In a small air gripper, each of two pistons turns air pressure into a push on a steel jaw; the yearly need is 4,000. Measure from the ridge on which the inner face rests. The bore is 10 mm, anodised aluminium, and stays fully round for 9.6 mm. The jaw's cam, 6 mm in radius and 5.3 mm wide, waits 7 mm from the ridge, bears up to 1.2 mm off centre and lets the piston travel 5.45 mm. A bought U-cup, 10 x 7 x 2.1 mm, needs a seat 7 mm in diameter and 2.5 mm wide, and must never leave the round bore. Air at up to 8 bar gives 63 N. Everything is greased once, at assembly.

Brass C360 turns quickly, and it slides on the anodised bore and under the steel cam with only the first greasing. The cam's line contact reaches about 215 MPa at 8 bar, so the outer face stays flat and the body solid.

The seal's place decides the layout. A short 0.9 mm land at the air end puts the groove's far side at 3.4 mm; after 5.45 mm of travel it stands at 8.85 mm, still 0.7 mm inside the round bore. The remaining 3.6 mm is the outer land, which guides the piston and carries the cam.

A diameter of 9.95 mm leaves 0.05 mm of clearance. The land edges by the seal have only 0.1 mm chamfers, and the outer face has 0.3 mm. The outer face, lands and groove are turned in one chucking, so they run true to each other.

CAD program (OpenSCAD, mm):

```openscad
// Piston.

$fn = 96;

PISTON_D = 9.95;
PISTON_L = 7;
PISTON_CHAMFER = 0.3;  // on the outer face
LAND_CHAMFER = 0.1;  // on the three other edges of the lands
CUP_GROOVE_Z = 0.9;
CUP_GROOVE_W = 2.5;  // the P7 groove of JIS B 2406: 7 x 10 x 2.5
CUP_GROOVE_D = 7;

// Half section of a land from z0 to z1, with its lower and upper chamfers
module land(z0, z1, lower, upper) {
    r = PISTON_D / 2;
    polygon([
        [0, z0],
        [r - lower, z0],
        [r, z0 + lower],
        [r, z1 - upper],
        [r - upper, z1],
        [0, z1]
    ]);
}

module piston() {
    rotate_extrude() {
        land(0, CUP_GROOVE_Z, LAND_CHAMFER, LAND_CHAMFER);
        // Groove of the U-cup
        square([CUP_GROOVE_D / 2, PISTON_L]);
        land(CUP_GROOVE_Z + CUP_GROOVE_W, PISTON_L, LAND_CHAMFER, PISTON_CHAMFER);
    }
}

piston();
```
